Wanted: the lower half of a battery pack that a child slides into a drone's tail and pulls out with finger and thumb. 100,000 a year.

Datum: ground under the rotors' centre, y aft, z up, mm.
- Bay: floor at z 8.45, 0.95 thick; roof at 22.8; guides at x ±11.3, opening 0.6° a side; stop at y -3.82. The floor has a window, x ±3.4, y 35.3 to 38.5, and a notch, ±8, from y 41.2 out through the tail. The tail leans from y 44.6 at z 7.5 to 47 at z 22.8.
- Board: 18.2 x 25 x 0.8, front edge at y -2.9, 1.6 holes at (-7.2, 16.6) and (6.6, 14.2). At its front are a USB socket, 8 x 2.8 at x -4.4, and a power socket, 8 x 7 at x 5.4.
- Cell tray: 20.3 wide, y 2.25 to 44.15, plate underside at z 12.05, no feet between y 22.1 and 25.1.

A lid closes it. A fall pulls it aft with 62 N.

The latch must flex at every battery change, so case and latch are one PP moulding with 0.8 mm walls.

A cross beam fills the gap between the tray's feet and roots a tongue 15.2 mm wide. The tongue tapers from 2.2 mm to 1.4 and carries a 0.8 mm catch for the window. Lifting the catch 0.75 mm from the tab strains an even leaf 1.1 %; the taper lowers that. The 62 N bears on 6 x 0.75 mm, 14 MPa, to be tested.

The tongue runs on to y 50.5 as a ribbed thumb tab, with a lip ahead of it in the floor's notch. A fixed shelf 3.2 mm above the tab takes the finger. It limits the bend, and the pinch holds the pack for the pull. The gap under the shelf costs the mould one slide.

Two 1.5 mm studs pass through the board and are heat staked. The front has a notch into which both sockets drop from above. Its lower edge is bevelled to enter the bay.

The model, in FreeCAD:

```python
"""Battery case."""

import math
import FreeCAD as App
import Part
from FreeCAD import Vector

LEAST_DRAFT = 0.55
PLAY, LEAD_IN = 0.1, 0.6
FLOOR_Z = 22.8
BELLY_Z = 7.5
BELLY_TOP_Y = 47
BELLY_FOOT_Y = 44.6
PCB_T = 0.8
PACK_X, PACK_FRONT, PACK_Z, PACK_TOP, PACK_DRAFT, PACK_WALL, PACK_R = 11.1, -3.8, 8.5, 22.6, 0.6, 0.8, 1.5
CELL_Z = 12.8
TRAY_WALL = 0.75
STUDS = ((-7.2, 16.6), (6.6, 14.2))
STUD_D = 1.5
STUD_HEAD_D = 2.8
TONGUE_W, TONGUE_T, TONGUE_TIP_T, TONGUE_ROOT, TONGUE_SLOT, BEAM_W, GRIP_END, SHELF_Z = 15.2, 2.2, 1.2, 25, 1, 2.8, 50.5, 12.9
LIP_Y = 42.2
LIP_Z = 6.2
CATCH_Y = 38.3
CATCH_W = 6
CATCH_H = 0.8
USB_X = -4.4
USB_W = 8
PORT_LEAN = 3
PLUG_X = 5.4
PLUG_W = 8
PACK_FLOOR = PACK_Z + PACK_WALL
PACK_RIM = PACK_TOP - PACK_WALL
PACK_BOARD_TOP = PACK_FLOOR + PCB_T
TRAY_Z = CELL_Z - TRAY_WALL


def tan(degrees):
    return math.tan(math.radians(degrees))


def polygon(points):
    """A closed wire through those points."""
    return Part.makePolygon(points + points[:1])


def block(x0, x1, y0, y1, z0, z1, taper):
    """A rib, pad or pocket of that size at z0, that narrows toward z1."""
    sections = []
    for z, d in ((z0, 0), (z1, abs(z1 - z0) * tan(taper))):
        sections.append(polygon([
            Vector(x0 + d, y0 + d, z), Vector(x1 - d, y0 + d, z),
            Vector(x1 - d, y1 - d, z), Vector(x0 + d, y1 - d, z),
        ]))
    return Part.makeLoft(sections, True, True)


def slab(width, *points):
    """A polygon of (y, z) corners, as wide to each side of the YZ plane."""
    profile = polygon([Vector(-width / 2, y, z) for y, z in points])
    return Part.Face(profile).extrude(Vector(width, 0, 0))


def tail_y(z):
    return BELLY_FOOT_Y + (BELLY_TOP_Y - BELLY_FOOT_Y) * (z - BELLY_Z) / (FLOOR_Z - BELLY_Z)


def pack_outline(depth, z):
    """The pack in plan at height z, depth inside its skin; its tail leans as the bay's does."""
    out = (z - PACK_Z) * tan(PACK_DRAFT) - depth
    front, rear = PACK_FRONT - out, tail_y(z) - depth
    r = PACK_R - depth
    x = PACK_X + out - r
    arcs = []
    for cx, cy, start in ((x, front + r, -90), (x, rear - r, 0), (-x, rear - r, 90), (-x, front + r, 180)):
        angles = [math.radians(start + turn) for turn in (0, 45, 90)]
        arcs.append(Part.Arc(*[Vector(cx + r * math.cos(a), cy + r * math.sin(a), z) for a in angles]))
    edges = []
    for arc, following in zip(arcs, arcs[1:] + arcs[:1]):
        edges.append(arc.toShape())
        edges.append(Part.LineSegment(arc.EndPoint, following.StartPoint).toShape())
    return Part.Wire(edges)


def pack_body(depth, z0, z1):
    return Part.makeLoft([pack_outline(depth, z) for z in (z0, z1)], True, True)


PORT_LEFT = USB_X - USB_W / 2 - 2 * PLAY
PORT_RIGHT = PLUG_X + PLUG_W / 2 + PLAY
PORT_SILL, LATCH_X = PACK_BOARD_TOP - 0.4, TONGUE_W / 2 + TONGUE_SLOT


def port_notch():
    """The board's two sockets come down this notch in the case's front."""
    spread = (PACK_RIM - PORT_SILL) * tan(PORT_LEAN)
    return block(PORT_LEFT - spread, PORT_RIGHT + spread, PACK_FRONT - 2, PACK_FRONT + 2 * PACK_WALL, PACK_RIM, PORT_SILL, PORT_LEAN)


def latch_tongue():
    """A tapered leaf with the catch and the lip. It runs out through the tail as a ribbed thumb tab."""
    leaf = slab(
        TONGUE_W, (TONGUE_ROOT - 1, PACK_Z), (GRIP_END, PACK_Z), (GRIP_END, PACK_Z + TONGUE_TIP_T),
        (LIP_Y, PACK_Z + TONGUE_TIP_T + 0.2), (TONGUE_ROOT, PACK_Z + TONGUE_T), (TONGUE_ROOT - 1, PACK_Z + TONGUE_T),
    )
    corners = [e for e in leaf.Edges if e.BoundBox.YMin > GRIP_END - 0.01 and e.BoundBox.ZLength > TONGUE_TIP_T / 2]
    leaf = leaf.makeFillet(1, corners)
    parts = [
        slab(CATCH_W, (CATCH_Y - 2.4, PACK_Z), (CATCH_Y - 0.4, PACK_Z - CATCH_H), (CATCH_Y, PACK_Z - CATCH_H), (CATCH_Y, PACK_Z)),
        block(-TONGUE_W / 2, TONGUE_W / 2, LIP_Y - 0.6, LIP_Y + 0.6, PACK_Z, LIP_Z, 2),
    ]
    for k in range(3):
        y = GRIP_END - 0.6 - 1.6 * k
        parts.append(block(1.2 - TONGUE_W / 2, TONGUE_W / 2 - 1.2, y - 0.45, y + 0.45, PACK_Z, PACK_Z - 0.3, 20))
    return leaf.multiFuse(parts).removeSplitter()


def grip_shelf():
    """The finger's rest over the thumb tab, on two gussets. A pinch lifts the tab up to it, which frees the catch and holds the pack."""
    root, top = tail_y(SHELF_Z) - 0.3, SHELF_Z + 4.5
    sections = []
    for y, d in ((root, 0), (GRIP_END, (GRIP_END - root) * tan(LEAST_DRAFT))):
        outer, inner = LATCH_X + 0.6 - d, LATCH_X - 0.3 + d
        low, seat, high = SHELF_Z + d, SHELF_Z + 1.1 - d, top - d
        sections.append(polygon([
            Vector(-outer, y, low), Vector(outer, y, low), Vector(outer, y, high), Vector(inner, y, high),
            Vector(inner, y, seat), Vector(-inner, y, seat), Vector(-inner, y, high), Vector(-outer, y, high),
        ]))
    shelf = Part.makeLoft(sections, True, True)
    return shelf.cut(slab(30, (tail_y(top), top), (GRIP_END, SHELF_Z + 1.2), (GRIP_END + 1, top), (GRIP_END, top + 1)))


def case_body():
    """The case without the studs for its board."""
    room = pack_body(PACK_WALL, PACK_FLOOR, PACK_RIM + 1)
    room = room.cut(block(-12, 12, TONGUE_ROOT - BEAM_W, TONGUE_ROOT, PACK_FLOOR, TRAY_Z, LEAST_DRAFT))  # the tongue's root
    case = pack_body(0, PACK_Z, PACK_RIM).fuse(grip_shelf()).removeSplitter()
    case = case.cut(room).cut(port_notch())
    case = case.cut(Part.makeBox(
        2 * LATCH_X, GRIP_END - TONGUE_ROOT, TRAY_Z - PACK_Z + 1, Vector(-LATCH_X, TONGUE_ROOT, PACK_Z - 1),
    ))
    case = case.fuse(latch_tongue()).removeSplitter()
    case = case.cut(slab(30, (PACK_FRONT - 1, PACK_Z + LEAD_IN + 1), (PACK_FRONT + LEAD_IN + 1, PACK_Z - 1), (PACK_FRONT - 1, PACK_Z - 1)))
    return case.removeSplitter()


def make_battery_case():
    """Its two studs are drawn as they are staked over the board."""
    r, head, top = STUD_D / 2, STUD_HEAD_D / 2, PACK_BOARD_TOP
    studs = []
    for x, y in STUDS:
        shank = Part.makeCylinder(r, top - PACK_FLOOR, Vector(x, y, PACK_FLOOR))
        rim = Part.makeCylinder(head, 0.4, Vector(x, y, top))
        crown = Part.makeCone(head, head - 0.4, 0.3, Vector(x, y, top + 0.4))
        studs.append(shank.multiFuse([rim, crown]))
    return case_body().multiFuse(studs).removeSplitter()


result = make_battery_case()
Part.show(result)
```
